Upper bearing support for the vertical screw that lifts a rover's scoop. It takes the screw's upward thrust, up to 950 N, when the scoop is pressed into the ground, and it stops the carriage at the top.

Datum: the screw's axis and the block's underside. A 608 bearing, 22 x 7 mm, pressed on the screw, enters from below and fills the first 7 mm. The lift base stands behind: it has a channel 42.2 mm wide and 1 mm deep, whose floor is 29 mm behind the axis. Two M4 threads, 12 mm deep, lie in that floor at ±15.5 mm, 5 mm up. A coupling turns from 11 mm up.

Two posts on the carriage come up against the underside with 950 N in all. Each reaches from 1 to 13 mm behind the axis and from 18.5 to 30 mm to its side. Dusty. One a year.

Thrust and end stop both push this block upward, so the bearing seat opens downward and has 3 mm of metal above it. An 18 mm hole through that metal leaves the inner ring and the screw free.

It is milled from 6061-T6 and anodised, 10 mm thick, which leaves 1 mm to the coupling. The width of 48 mm comes from the stop: each post then meets 5.5 x 12 mm of underside, and 950 N over 132 mm² is 7 MPa.

At the back a tongue 42.15 mm wide enters the base's channel with 0.05 mm of play and centres the bearing sideways. It is 1.5 mm deep in a 1 mm channel, so it seats on the channel's floor and not on its shoulders.

Two 4.5 mm holes run from front to back for long M4 screws, with sunk heads. The screw's thrust acts 29 mm in front of the base, further out than the posts: 950 x 29 / 5 = 5.5 kN, or 2.8 kN for each M4 screw, so these must be tightened fully.

The model, in FreeCAD:

```python
"""Bearing block, drawn upside down: its underside lies at z = 0 and faces up. The screw's axis is z, and the lift base stands toward -x."""

import FreeCAD as App
import Part
from FreeCAD import Vector

X = Vector(1, 0, 0)
SIDES = (-1, 1)  # right, left
CLEAR = {2.5: 2.9, 3: 3.4, 4: 4.5, 5: 5.5, 6: 6.6}  # clearance holes
LEAD_IN = 0.5
SHEET = 3
FRAME_L = 1000
END_X = FRAME_L / 2
WALL_X = END_X + SHEET
BASE_T = 21
BASE_X = WALL_X + BASE_T
GUIDE_W = 42
GUIDE_X, CHANNEL_W = BASE_X - 1, GUIDE_W + 0.2  # the base's channel; the lift's guide rail, GUIDE_W wide, lies in it below this block
TONGUE_W = CHANNEL_W - 0.05  # the same channel locates the bearing block
SCREW_X = 552
LIFT_BEARING_D, LIFT_BEARING_W, LIFT_RELIEF = 22, 7, 18  # sealed 608 bearings in H7 seats
NOSE_R = 15
BLOCK_T = 10
BLOCK_HOLE_Y = 15.5
BLOCK_SUNK = (7.5, 4)
BLOCK_W, BLOCK_R, BLOCK_TONGUE = 48, 1, 1.5  # wide enough to stop the carriage's posts; its tongue sits in the channel
BLOCK_END = SCREW_X + NOSE_R


def block(x0, y0, z0, x1, y1, z1):
    corner = Vector(min(x0, x1), min(y0, y1), min(z0, z1))
    return Part.makeBox(abs(x1 - x0), abs(y1 - y0), abs(z1 - z0), corner)


def bores(d, depth, places):
    """Flat-bottomed holes, each into the face that its place lies on."""
    return [Part.makeCylinder(d / 2, depth, point, normal * -1) for point, normal in places]


def half_section(points):
    """The section of a round piece, from (radius, z) points."""
    corners = [Vector(r, 0, z) for r, z in points]
    return Part.Face(Part.makePolygon(corners + corners[:1]))


def bearing_seat():
    r = LIFT_BEARING_D / 2
    section = half_section([(0, 0), (r + LEAD_IN, 0), (r, -LEAD_IN), (r, -LIFT_BEARING_W), (0, -LIFT_BEARING_W)])
    return section.revolve(Vector(0, 0, 0), Vector(0, 0, 1), 360)


back = GUIDE_X - SCREW_X
part = block(back, -BLOCK_W / 2, -BLOCK_T, NOSE_R, BLOCK_W / 2, 0)
# the upright edges at the nose; the tongue's notches take the corners at the back
nose_edges = [e for e in part.Edges if e.CenterOfMass.x > NOSE_R - 0.01 and abs(e.CenterOfMass.z + BLOCK_T / 2) < 0.01]
part = part.makeFillet(BLOCK_R, nose_edges)
part = part.cut(Part.makeCylinder(LIFT_RELIEF / 2, BLOCK_T, Vector(0, 0, -BLOCK_T)))
for s in SIDES:
    part = part.cut(block(back, s * TONGUE_W / 2, -BLOCK_T, back + BLOCK_TONGUE, s * BLOCK_W / 2, 0))
part = part.cut(bearing_seat())
mounts = [(Vector(NOSE_R, s * BLOCK_HOLE_Y, -BLOCK_T / 2), X) for s in SIDES]
for bore in bores(CLEAR[4], BLOCK_END - GUIDE_X, mounts) + bores(*BLOCK_SUNK, mounts):
    part = part.cut(bore)

result = part
Part.show(result)
```
